A lit sign box has a front and a rear frame, and four of these pieces hold them apart, one at each corner. Each stands between two corner cubes of 20 mm whose faces are 110 mm apart. An M5 screw comes through the middle of each cube and reaches 11.6 mm beyond its face.

Two acrylic panels, 4 mm thick, meet at each piece, at right angles. Their edges must be held out of sight and free to grow; they reach 5.6 mm in.

On two of the four, a hinge strap lies on the outside, with M5 holes 10 and 30 mm from the rear end. The box's case weighs about 9 kg and swings on two such hinges 980 mm apart, so each takes about 45 N down and 30 N sideways. Eight a year, indoors.

Stock 20 × 20 mm slotted profile in 6063 answers all of this with a saw cut. It matches the cubes' faces, and its slots hold the panels and take the hinge's nuts, so nothing is drilled across it.

The length is the 110 mm between the cubes. The core in the middle is tapped M5 at both ends, 14 mm deep for the 11.6 mm that the screws reach in, so they clamp the cubes before they bottom.

The slots are 5.2 mm wide at the mouth and 6.3 mm deep. A 4 mm panel reaching in 5.6 mm is hidden at its edge and keeps 0.7 mm to grow. All four pieces are alike, so either side can take the hinges, whose 45 N is little for M5 screws in the slot.

The part in CadQuery (millimetres):

```python
"""Sign strut."""

import cadquery as cq

CORE = 4.2  # tap drill
side, corner, family, lip, wide, straight, deep, tap = 20, 1.5, 5, 1.8, 11.2, 3.1, 6.3, 5
SLOT_PLAY = 0.2
END_TAP = 14  # thread depth in a profile's core
SIGN_D = 150 - 2 * side

length = SIGN_D
half, mouth = side / 2, (family + SLOT_PLAY) / 2
floor = wide / 2 - (deep - straight)
flank = [(mouth, half), (mouth, half - lip), (wide / 2, half - lip), (wide / 2, half - straight), (floor, half - deep)]

slot = (
    cq.Workplane("XY")
    .polyline([(-u, v) for u, v in flank] + flank[::-1])
    .close()
    .extrude(length)
)

part = (
    cq.Workplane("XY")
    .rect(side, side)
    .extrude(length)
    .edges("|Z")
    .fillet(corner)
)
for angle in (0, 90, 180, 270):
    part = part.cut(slot.rotate((0, 0, 0), (0, 0, 1), angle))

part = (
    part.faces(">Z").workplane(origin=(0, 0, length)).hole(CORE)
    .faces(">Z").workplane(origin=(0, 0, length)).hole(tap, END_TAP)
    .faces("<Z").workplane(origin=(0, 0, 0)).hole(tap, END_TAP)
)

result = part
```
